Please design the hand lever of an over-centre clamp on a round glass jar. Datum: its pivot line, horizontal, 46.5 mm in front of the jar's axis.

The pivot is two fixed wire eyes, 2.4 mm bore, 8 mm either side of centre. A catch loop hangs in the lever by two inward-pointing 2 mm wire ends; its legs run 13.2 mm either side of centre. Shut, those ends must sit 11 mm below the pivot and 2.5 mm nearer the glass. There the loop pulls straight up with 55 N; passing dead centre it reaches 75 N.

The jar's wall is the only stop. Its radius is 44.8 mm at 26.7 mm below the pivot, and 46.6 mm at 37.2 mm below. A thumb closes the lever with at most 25 N, and it must take at least 3 N to free. A fingertip has to get behind it. 4,000 cycles, damp kitchen, 500,000 a year.

The two forces set the length. With the tip 37 mm below the pivot, freeing takes 55 × 2.5 / 37 = 3.7 N. Closing stays under 75 × 11.3 / 37.6 = 23 N, even if the full crank counted.

I bend the lever from one 2 mm hard-drawn galvanised steel wire on a wire former. The ends turn inward as pivot pins and run nearly 4 mm past the eyes, so they can be sprung in and stay there.

Each side drops to a coil that holds the loop's end. The coil's bore is 4.2 mm, which lets the 2 mm end swing freely, and the wire steps sideways as it winds so that it clears itself.

Below the coils the arms close to a V. They rest on the glass at a bend 32 mm below the pivot. From there the tip turns 6 mm outward, leaving 4.8 mm behind it for a fingertip.

The part in FreeCAD (millimetres):

```python
"""Lever, built about its pivot line: X runs across, Y towards the jar's axis, Z up.

The constants that end in _Y and _Z are measured from the jar's axis and from its foot.
"""

import FreeCAD as App
import Part
from FreeCAD import Vector
from math import sqrt, tan

WIRE = 2
BEND_R = 2.2  # on the centre line: an eye is 0.4 larger than its pin
BEARING = WIRE + 0.02  # between the centres of two wires that bear on each other
EYE_SHIFT = BEND_R - BEARING  # a loaded pin lies off the centre of its eye
NECK_RING_Z = 75
PIVOT_Y = -46.5
LEVER_X, CRANK, COIL_R, COIL_STEP = 10.7, 11, 3.1, 2
TIP_Z, TIP_R, PIN_END = 38, 2.9, 3
KICK_X, KICK_Z, KICK_R = 3.7, 43, 4  # the arms rest on the belly at this bend
CRANK_Y, KICK_Y = -44, -46.4
KICK = 6  # the tip stands out from the bend, so that a finger gets under it
PIVOT = Vector(0, PIVOT_Y, NECK_RING_Z + EYE_SHIFT)
CRANK_PIN = Vector(0, CRANK_Y, PIVOT.z - CRANK)
UP = Vector(0, 0, 1)


def tangent_point(point, centre, radius, axis):
    """Where a straight wire from point runs onto a circle, which it then follows right-handed about axis."""
    spoke = point - centre
    cosine = radius / spoke.Length
    out = spoke.normalize()
    return centre + (out * cosine + axis.cross(out) * sqrt(1 - cosine**2)) * radius


def line(start, end):
    return Part.LineSegment(start, end).toShape()


def tangent_arc(start, tangent, end):
    """An arc that leaves start along tangent and runs to end."""
    length = (end - start).Length
    chord = (end - start).normalize()
    ahead = Vector(tangent).normalize()
    middle = start + (ahead + chord) * (length / (2 * (1 + ahead.dot(chord))))
    return Part.Arc(start, middle, end).toShape()


def bent_line(start, corner, end, radius):
    """Two straight edges with a rounded corner between them."""
    back = (start - corner).normalize()
    ahead = (end - corner).normalize()
    setback = radius / tan(back.getAngle(ahead) / 2)
    bend_start = corner + back * setback
    bend_end = corner + ahead * setback
    return [
        line(start, bend_start),
        tangent_arc(bend_start, back * -1, bend_end),
        line(bend_end, end),
    ]


def lever_path():
    shoulder = Vector(LEVER_X, 0, 0)
    coil_top = CRANK_PIN - PIVOT + Vector(LEVER_X - COIL_STEP, 0, BEARING)
    coil_foot = coil_top + Vector(COIL_STEP, 0, -sqrt((2 * COIL_R) ** 2 - COIL_STEP**2))
    coil_start = tangent_point(shoulder, coil_foot + UP * COIL_R, COIL_R, Vector(1, 0, 0))
    kick = Vector(KICK_X, KICK_Y, KICK_Z) - PIVOT
    tip = Vector(0, KICK_Y - KICK, TIP_Z) - PIVOT
    inward = Vector(0, KICK, KICK_Z - TIP_Z).normalize()
    arm_foot = tangent_point(kick, tip + inward * TIP_R, TIP_R, inward.cross(Vector(1, 0, 0)))
    down = Vector(kick.x - coil_top.x, 0, kick.z - coil_top.z).normalize()
    coil_end = tangent_point(kick, coil_top + down * COIL_R, COIL_R, Vector(0, 1, 0).cross(down))
    half = [
        *bent_line(Vector(PIN_END, 0, 0), shoulder, coil_start, BEND_R),
        tangent_arc(coil_start, coil_start - shoulder, coil_foot),
        tangent_arc(coil_foot, Vector(0, 1, 0), coil_top),
        tangent_arc(coil_top, Vector(0, -1, 0), coil_end),
        *bent_line(coil_end, kick, arm_foot, KICK_R),
        tangent_arc(arm_foot, arm_foot - kick, tip),
    ]
    return Part.Wire(half + [edge.mirror(Vector(0, 0, 0), Vector(1, 0, 0)) for edge in reversed(half)])


path = lever_path()
profile = Part.Wire(Part.makeCircle(WIRE / 2, Vector(PIN_END, 0, 0), Vector(1, 0, 0)))

result = path.makePipeShell([profile], True, False)
Part.show(result)
```
